- Tail fairing of a cargo drone's body. It encloses the mount of a pusher motor and must let cooling air reach the motor.
- Datum: the seam where it meets the body. There the outline is a rounded oval, about 775 mm wide and 785 mm high.
- The lines continue aft. At 140 mm the oval is 686 × 686 mm, at 390 mm it is 488 × 464 mm, and at 555 mm, where the cowl ends, 316 × 274 mm.
- The motor is 200 mm across, lies 5 mm below the middle of the end's oval and passes out through the end. It loses about 1.3 kW as heat.
- Six tapped M4 fixing points lie 12 mm behind the seam, three on each side.
- It must come off rearward for service, with the propeller removed.
- Rain and sun. 40 a year.

This shape narrows from 775 to 316 mm in 555 mm, too deep for one stretch over a tool. It is drawn from 0.6 mm 5052 in three stages and annealed between them. One piece avoids a lengthwise seam and slides off rearward.

The end stays open. Round the motor it leaves an annulus of about 36,600 mm² for air to leave. To match that, each flank has an inlet of 106 × 160 mm, together about 33,500 mm². Their 16 mm corners keep cracks from starting in the thin wall, and cams in the tool pierce them from the side.

Six 4.5 mm holes take the M4 screws. The front edge starts 0.5 mm behind the seam, so that the cowl never rides up on the body. Motor temperature in a long climb is still to be tested.

The model, in FreeCAD:

```python
"""Cowl, in the coordinates of the whole body (the pod): Y runs aft and Z up. The seam is at Y = 660, and the motor's axis at X = 0, Z = 820."""

import math
import FreeCAD as App
import Part
from FreeCAD import Vector

LEFT = 1
RIGHT = -1
COVER_GAP = 0.5
POD_ROWS = [  # y, half width, belly, crown
    (-1765, 32, 558, 622), (-1720, 108, 484, 692), (-1600, 207, 402, 798), (-1400, 309, 338, 938), (-1220, 377, 309, 1052), (-810, 477, 288, 1246),
    (-400, 505, 288, 1312), (180, 482, 314, 1292), (500, 428, 376, 1248), (800, 343, 478, 1164), (1050, 244, 594, 1058), (1215, 158, 688, 962)]
POD_FULLNESS = (0.055, 0.155)  # how far shoulders and bilges stand out from an ellipse
HUMP, HUMP_ANGLE, HUMP_SPREAD, HUMP_Y = 0.07, 61, 12, (-800, -380, 300, 720)  # raised back over the wing
POD_WALL = 0.6
NOSE_WALL = 4
NOSE_Y, TAIL_Y = POD_ROWS[0][0], POD_ROWS[-1][0]
COWL_SEAM = 660
VENT = (106, 160, 16)
VENT_AT = (861, 720)
COWL_TABS, COWL_TOP_TABS = [(COWL_SEAM, 680), (COWL_SEAM, 960)], [(COWL_SEAM, 1202)]
TAB_PITCH = 24
CLEARANCE = {3: 3.4, 4: 4.5, 5: 5.5, 6: 6.6, 8: 8.4, 12: 12.2}


def solve(function, low, high):
    """Where function changes sign between low and high."""
    below = function(low) < 0
    for _ in range(24):
        middle = (low + high) / 2
        low, high = (middle, high) if (function(middle) < 0) == below else (low, middle)
    return low


def from_nose(y):
    """A measure along the pod that grows evenly round its blunt tip."""
    return math.sqrt(y - NOSE_Y + 4)


def pod_row(y):
    """Half width, belly and crown at y, on blended parabolas through the rows."""
    runs, run = [from_nose(row[0]) for row in POD_ROWS], from_nose(y)
    k = min(max(sum(r <= run for r in runs) - 1, 0), len(runs) - 2)
    share = min(max((run - runs[k]) / (runs[k + 1] - runs[k]), 0), 1)

    def parabola(middle, column):
        middle = min(max(middle, 1), len(runs) - 2)
        three = range(middle - 1, middle + 2)
        return sum(POD_ROWS[a][column] * math.prod((run - runs[b]) / (runs[a] - runs[b]) for b in three if b != a) for a in three)

    return [parabola(k, column) * (1 - share) + parabola(k + 1, column) * share for column in (1, 2, 3)]


def ease(value, start, stop):
    share = min(max((value - start) / (stop - start), 0), 1)
    return share - math.sin(2 * math.pi * share) / (2 * math.pi)


def pod_point(y, angle, wall=0):
    """A point of the section at y, wall under the surface. The angle runs from the left flank over the crown."""
    half, belly, crown = pod_row(y)
    c, s = math.cos(math.radians(angle)), math.sin(math.radians(angle))
    full = (POD_FULLNESS[0] * (1 + s) + POD_FULLNESS[1] * (1 - s)) / 2 * (half / max(row[1] for row in POD_ROWS)) ** 1.5
    hump = HUMP * (ease(y, *HUMP_Y[:2]) - ease(y, *HUMP_Y[2:]))
    swell = 1 + full * abs(2 * s * c) ** 2.7 + hump * sum(math.exp(-((angle - a) / HUMP_SPREAD) ** 2) for a in (HUMP_ANGLE, 180 - HUMP_ANGLE))
    outside = Vector(half * swell * c, y, (belly + crown) / 2 + (crown - belly) / 2 * swell * s)
    if not wall:
        return outside
    normal = pod_plane(y - wall / 2, angle)[2]
    return outside - Vector(normal.x, 0, normal.z) * (wall / (1 - normal.y ** 2))


def pod_plane(y, angle):
    """The tangent plane of the pod: its origin, the way aft and the way outward."""
    aft = pod_point(y + 0.1, angle) - pod_point(y - 0.1, angle)
    across = pod_point(y, angle + 0.05) - pod_point(y, angle - 0.05)
    outward = aft.cross(across)
    aft.normalize()
    outward.normalize()
    return pod_point(y, angle), aft, outward


def flank_angle(y, z):
    return solve(lambda a: pod_point(y, a).z - z, -90, 90)


def pod_section(y, wall, count=36):
    step = 360 / count
    angles = [-90 + (k + 0.5) * step for k in range(count)]
    points = [pod_point(y, a, wall) for a in angles]
    handles = [(pod_point(y, a + 0.25, wall) - pod_point(y, a - 0.25, wall)) * (step / 1.5) for a in angles]
    edges = []
    for k in range(count):
        curve = Part.BezierCurve()
        curve.setPoles([points[k - 1], points[k - 1] + handles[k - 1], points[k] - handles[k] * 0.999, points[k]])
        edges.append(curve.toShape())
    return Part.Wire(edges)


def pod_body(wall=0, count=44):
    """The whole pod, wall under its surface; inside it is shut at the nose and open at the tail. The sections crowd toward both ends."""
    sections = [pod_section(NOSE_Y + wall + (TAIL_Y - NOSE_Y) * math.sin(math.pi / 2 * k / count) ** 2, wall) for k in range(count + 1)]
    return Part.makeLoft(sections, True, False, False, 8)


def pod_shell(start, stop, low=(-600, -600), high=(600, 1400), wall=POD_WALL):
    """The wall between two stations, within the corners low and high (x, z)."""
    box = Part.makeBox(high[0] - low[0], stop - start, high[1] - low[1], Vector(low[0], start, low[1]))
    return pod_body().common(box).cut(pod_body(wall))


def vent_cutter():
    """The air inlets of the cowl, through both flanks."""
    width, height, radius = VENT
    box = Part.makeBox(1200, width, height, Vector(-600, VENT_AT[0] - width / 2, VENT_AT[1] - height / 2))
    return box.makeFillet(radius, [e for e in box.Edges if e.BoundBox.XLength > 1000])


def cowl_holes():
    """The holes for the screws of the tabs that bridge the seam."""
    holes = []
    for y, z in COWL_TABS + COWL_TOP_TABS:
        origin, aft, outward = pod_plane(y, flank_angle(y, z))
        start = origin + aft * (TAB_PITCH / 2) + outward * 4
        for side in (LEFT, RIGHT):
            at = Vector(side * start.x, start.y, start.z)
            along = Vector(-side * outward.x, -outward.y, -outward.z)
            holes.append(Part.makeCylinder(CLEARANCE[4] / 2, NOSE_WALL + 8, at, along))
    return holes


cowl = pod_shell(COWL_SEAM + COVER_GAP, TAIL_Y + 10)
cowl = cowl.cut(vent_cutter())
for hole in cowl_holes():
    cowl = cowl.cut(hole)

result = cowl
Part.show(result)
```
